We need the middle of a micro servo's case, 30,000 a year. It carries gears above and holds motor and sensor below. Heights are from the upper seam, x from mid-case, with all axes on the centre line.

- Cover: inside walls 17.86 x 6.36 mm at the seam; centre on them.
- Cap: seam at -7.9, outline 19.6 x 8.1, recess 18.9 x 7.4 and 0.75 deep.
- x -5.75: 3.00 mm bush, 1.15 long under its flange, which seats at 0.3; 22 N sideways at 0.7. Under it a sensor, 5.5 mm square, top at -0.9.
- x -1.55: 1 mm pin down to -1.35; its gear sits at 0.8, 6.5 mm across.
- x 2.5: 0.8 mm pin down to -0.85; its gear sits at 0.1, 5.3 mm across.
- x 5.875: motor 6 x 10 mm, face at -0.9, nose 2.2 mm.
- Circuit board: 11.4 x 6.3 mm, its middle at x -3.2, top at -8.75, to be kept down.
- Three 0.9 mm wires leave by the end at -x, centred at -10.75, and need gripping. They lie in a notch in the cap's end wall, 2.8 mm wide at its floor, which is at -11.125, and 3.36 at the cap's seam.

Damp air, -10 to 50 °C.

The floor of this shell sets the lower end of every axis, so the material must not swell: PBT-GF30, injection moulded. Bush seat, pin seats and motor hole are drilled and reamed from above, zeroed on the upper lip's ribs.

The floor is 0.9 mm thick and the walls 0.8. Bosses lift the gears and the bush to their heights. Both pin seats have bottoms, so a loose pin can't drop out. The bush is loaded above its seat, so its boss is 5 mm across and gives the flange a flat face to lean on.

Each lip stands 0.08 mm clear of its neighbour. Eight crush ribs on each, tight by 0.05, do the centring. The upper lip drops to 0.3 mm along the middle, so that the large wheel passes over it.

Below, a cradle 3 mm deep and 6.1 mm in bore leaves a glue gap round the motor. Four ribs end 0.15 mm above the board, and two of them key the sensor. A tongue on the end wall comes down onto the wires.

The model, in build123d:

```python
"""Middle shell. Here z = 0 lies 12.1 mm below the upper seam, from which the brief counts its heights."""

from math import radians, tan
from build123d import *

UP = (Align.CENTER, Align.CENTER, Align.MIN)
CASE_L = 19.6
CASE_W = 8.1
CORNER_R = 0.5
LOW_SEAM = 4.2
HIGH_SEAM = 12.1
DRAFT = 0.5
WALL, FLOOR_T, INNER_R = 0.8, 0.9, 0.2  # walls, gear floor and their inside corners
UNDER_FLOOR = HIGH_SEAM - FLOOR_T
LIP_H, LIP_T, LIP_PLAY = 1.2, 0.8, 0.08
LOW_LIP_H, LIP_STEP = 0.7, 0.35
LIP_DIP_L, LIP_DIP_H = 13.5, 0.3  # between its ribs the upper lip is low, and the wheels pass over it
CRUSH_R, CRUSH_RAMP, CRUSH, CRUSH_X, CRUSH_Y = 0.2, 0.25, 0.05, 7.8, 2.3  # each rib is tight by CRUSH
MODULE = 0.15
OUTPUT_MODULE = 0.2
SHIFT = 0.35
MOTOR_TEETH, OUTPUT_TEETH = 11, 30
WHEEL_TEETH = {1: 34, 2: 42, 3: 41, 4: 41}
PINION_TEETH = {1: 12, 2: 15, 3: 15, 4: 12}
GEAR_Z = {1: 12.2, 2: 12.9, 3: 13.6, 4: 14.45}  # underside of each wheel
WHEEL_ROOM = 0.25  # on the diameter, round the tips
RUN = 0.01
BUSH_PRESS = 0.02
GAP, END_PLAY, DRILL_POINT = 0.05, 0.15, 118
LEAD_IN = 0.1
WIDE_LEAD_IN = 0.2
OUTPUT_X = -5.75
PIN_B_X = OUTPUT_X + OUTPUT_MODULE * (OUTPUT_TEETH + PINION_TEETH[4]) / 2
PIN_A_X = PIN_B_X + MODULE * (WHEEL_TEETH[2] + PINION_TEETH[1]) / 2
MOTOR_X = PIN_A_X + MODULE * (WHEEL_TEETH[1] + MOTOR_TEETH) / 2
PIN_A_D = 0.8
PIN_A_Z = 11.25
PIN_B_D = 1
PIN_B_Z = 10.75
PIN_BOSS_D, PIN_STRAIN = 2.2, 0.01  # a seat is stretched by a hundredth at most
FLOOR_BUSH_D = 3
FLOOR_BOSS_D, FLOOR_BOSS_Z = 5, 12.4
MOTOR_D = 6
NOSE_D = 2.2
CRADLE_H, CRADLE_SLOT, GLUE_GAP = 3, 1.4, 0.1
BOARD_T = 0.6
BOARD_Z = 2.75
RIB_XS, RIB_T, RIB_Y = (-6.5, 0.6), 0.7, 2.8
LEAD_Z, NOTCH_W, NOTCH_H, NOTCH_SLOPE = 1.35, 2.8, 0.75, 5  # the notch pinches the wires


def lean(z):
    """How far the draft has drawn the case's skin in at height z."""
    return abs(z - LOW_SEAM) * tan(radians(DRAFT))


def case_outline(z, inset=0.0):
    """The case's section at height z, or a line inset from it."""
    inset += lean(z)
    with BuildSketch(Plane.XY.offset(z)) as outline:
        RectangleRounded(CASE_L - 2 * inset, CASE_W - 2 * inset, max(CORNER_R - inset, 0.25))
    return outline.sketch


def room(outline, depth):
    """A drafted pocket with a rounded floor; it runs up from outline, or down if depth is negative."""
    with BuildPart() as pocket:
        extrude(outline, abs(depth), dir=(0, 0, depth), taper=DRAFT)
        fillet(pocket.edges().group_by(Axis.Z)[-1 if depth > 0 else 0], INNER_R)
    return pocket.part


def disc(x, z, d):
    """A circle on the centre line."""
    with BuildSketch(Plane.XY.offset(z)) as outline:
        with Locations((x, 0)):
            Circle(d / 2)
    return outline.sketch


def mouth(x, z, d, way, size=LEAD_IN):
    """The lead-in of a hole that starts at height z and runs up (1) or down (-1)."""
    return Solid.make_cone(d / 2 + size, d / 2, size, Plane((x, 0, z), z_dir=(0, 0, way)))


def drilled(x, z, d, depth, lead_in=LEAD_IN, point=DRILL_POINT):
    """A blind hole with its lead-in; it runs up from height z, or down if depth is negative."""
    with BuildPart() as hole:
        with BuildSketch(Plane((x, 0, z), x_dir=(1, 0, 0), z_dir=(0, -depth, 0))):
            r, deep = d / 2, abs(depth)
            Polygon((0, 0), (r + lead_in, 0), (r, lead_in), (r, deep), (0, deep + r * tan(radians(90 - point / 2))), align=None)
        revolve(axis=Axis((x, 0, 0), (0, 0, 1)))
    return hole.part


def crush_ribs(z, inset, height):
    """Two ribs on each side of a lip, tight in a wall at inset; they run up from height z, or down if height is negative."""
    x, y = (size / 2 - lean(z) - inset + CRUSH - CRUSH_R for size in (CASE_L, CASE_W))
    way = 1 if height > 0 else -1
    with BuildPart(mode=Mode.PRIVATE) as rib:
        with BuildSketch(Plane.XZ):
            full = abs(height) - CRUSH_RAMP
            Polygon((0, 0), (CRUSH_R, 0), (CRUSH_R - full * tan(radians(DRAFT)), way * full), (CRUSH_R / 4, height), (0, height), align=None)
        revolve(axis=Axis.Z)
    with BuildPart() as ribs:
        for dx, dy in ((CRUSH_X, y), (x, CRUSH_Y)):
            with Locations((0, 0, z)):
                with GridLocations(2 * dx, 2 * dy, 2, 2):
                    add(rib.part)
    return ribs.part


def notch_outline(bottom, inset=0.0):
    """The lead's notch in the end wall, from bottom up to the lower seam."""
    half = NOTCH_W / 2 - inset
    foot, top = (half + (z - LEAD_Z + NOTCH_H / 2) * tan(radians(NOTCH_SLOPE)) for z in (bottom, LOW_SEAM))
    with BuildSketch(Plane.YZ.offset(-CASE_L / 2 + inset)) as outline:
        Polygon((-foot, bottom), (foot, bottom), (top, LOW_SEAM), (-top, LOW_SEAM), align=None)
    return outline.sketch


def tip_d(module, teeth, shift):
    return module * (teeth + 2 + 2 * shift)


def wheel_room(k):
    return tip_d(MODULE, WHEEL_TEETH[k], -SHIFT) + WHEEL_ROOM


LOWER_SEATS = [(x, GEAR_Z[k], d * (1 - PIN_STRAIN), z - END_PLAY - GEAR_Z[k]) for k, x, d, z in ((1, PIN_A_X, PIN_A_D, PIN_A_Z), (2, PIN_B_X, PIN_B_D, PIN_B_Z))]


def pin_a_boss():
    """Carries gear 1 above the gear floor; under the floor it is relieved for the motor's can."""
    with BuildPart() as boss:
        extrude(disc(PIN_A_X, PIN_A_Z - WALL, PIN_BOSS_D), GEAR_Z[1] - PIN_A_Z + WALL)
        extrude(disc(MOTOR_X, UNDER_FLOOR, MOTOR_D + GLUE_GAP), -CRADLE_H, mode=Mode.SUBTRACT)
    return boss.part


with BuildPart() as shell:
    extrude(case_outline(LOW_SEAM), HIGH_SEAM - LOW_SEAM, taper=DRAFT)
    # Lips: the lower one enters a step in the cap, the upper one the cover's full wall
    extrude(case_outline(LOW_SEAM, LIP_STEP + LIP_PLAY), -LOW_LIP_H)
    extrude(case_outline(HIGH_SEAM, WALL + LIP_PLAY), LIP_H, taper=DRAFT)
    chamfer(shell.edges().group_by(Axis.Z)[0], LEAD_IN)
    chamfer(shell.edges().group_by(Axis.Z)[-1], WIDE_LEAD_IN)
    extrude(case_outline(HIGH_SEAM, WALL + LIP_PLAY + LIP_T), LIP_H, mode=Mode.SUBTRACT)
    with Locations((0, 0, HIGH_SEAM + LIP_DIP_H)):
        Box(LIP_DIP_L, CASE_W, LIP_H, align=UP, mode=Mode.SUBTRACT)
    extrude(disc(PIN_A_X, HIGH_SEAM, wheel_room(1)), LIP_H, mode=Mode.SUBTRACT)
    add(crush_ribs(LOW_SEAM, LIP_STEP, LEAD_IN - LOW_LIP_H))
    add(crush_ribs(HIGH_SEAM, WALL, LIP_H - WIDE_LEAD_IN))
    # Tongue that pinches the lead in the cap's notch
    extrude(notch_outline(LEAD_Z + NOTCH_H / 2, GAP), WALL - GAP)
    # Room under the gear floor
    add(room(case_outline(LOW_SEAM, WALL), UNDER_FLOOR - LOW_SEAM), mode=Mode.SUBTRACT)
    extrude(case_outline(LOW_SEAM, WALL), -LOW_LIP_H, mode=Mode.SUBTRACT)
    # Cradle of the motor, slotted under pin A
    inside_y = CASE_W / 2 - WALL
    with BuildSketch(Plane.XY.offset(UNDER_FLOOR).shift_origin((MOTOR_X, 0, UNDER_FLOOR))):
        Circle(MOTOR_D / 2 + WALL)
        Rectangle(MOTOR_D, 2 * inside_y, align=(Align.MIN, Align.CENTER), mode=Mode.SUBTRACT)
        with Locations((-MOTOR_D / 3, 0)):
            Rectangle(MOTOR_D / 3, 2 * inside_y, align=(Align.MIN, Align.CENTER))
        with PolarLocations(MOTOR_D / 2, 2, start_angle=-45, angular_range=180):
            Rectangle(2 * MOTOR_D / 3, RIB_T)
        Rectangle(2 * MOTOR_D, 2 * inside_y, mode=Mode.INTERSECT)
        Circle((MOTOR_D + GLUE_GAP) / 2, mode=Mode.SUBTRACT)
        Rectangle(MOTOR_D, CRADLE_SLOT, align=(Align.MAX, Align.CENTER), mode=Mode.SUBTRACT)
    extrude(amount=-CRADLE_H)
    # Ribs that key the potentiometer and hold the board down
    with BuildSketch(Plane.XY.offset(UNDER_FLOOR)):
        with Locations(*[(x, side * (RIB_Y + RIB_T / 2)) for x in RIB_XS for side in (1, -1)]):
            Rectangle(RIB_T, RIB_T)
    extrude(amount=UNDER_FLOOR - BOARD_Z - BOARD_T - END_PLAY, dir=(0, 0, -1), taper=DRAFT)
    # Lower seats of the gear pins, each with a bottom that keeps its pin in
    add(pin_a_boss())
    extrude(disc(PIN_B_X, PIN_B_Z - WALL, PIN_BOSS_D), GEAR_Z[2] - PIN_B_Z + WALL)
    for seat in LOWER_SEATS:
        add(drilled(*seat), mode=Mode.SUBTRACT)
    # Seat of the floor bush, and the hole that centres the motor
    extrude(disc(OUTPUT_X, HIGH_SEAM, FLOOR_BOSS_D), FLOOR_BOSS_Z - HIGH_SEAM)
    extrude(disc(OUTPUT_X, UNDER_FLOOR, FLOOR_BUSH_D - BUSH_PRESS), FLOOR_BOSS_Z - UNDER_FLOOR, mode=Mode.SUBTRACT)
    add(mouth(OUTPUT_X, FLOOR_BOSS_Z, FLOOR_BUSH_D - BUSH_PRESS, -1), mode=Mode.SUBTRACT)
    extrude(disc(MOTOR_X, UNDER_FLOOR, NOSE_D + RUN), FLOOR_T, mode=Mode.SUBTRACT)
    add(mouth(MOTOR_X, UNDER_FLOOR, NOSE_D + RUN, 1, WIDE_LEAD_IN), mode=Mode.SUBTRACT)

result = shell.part
```
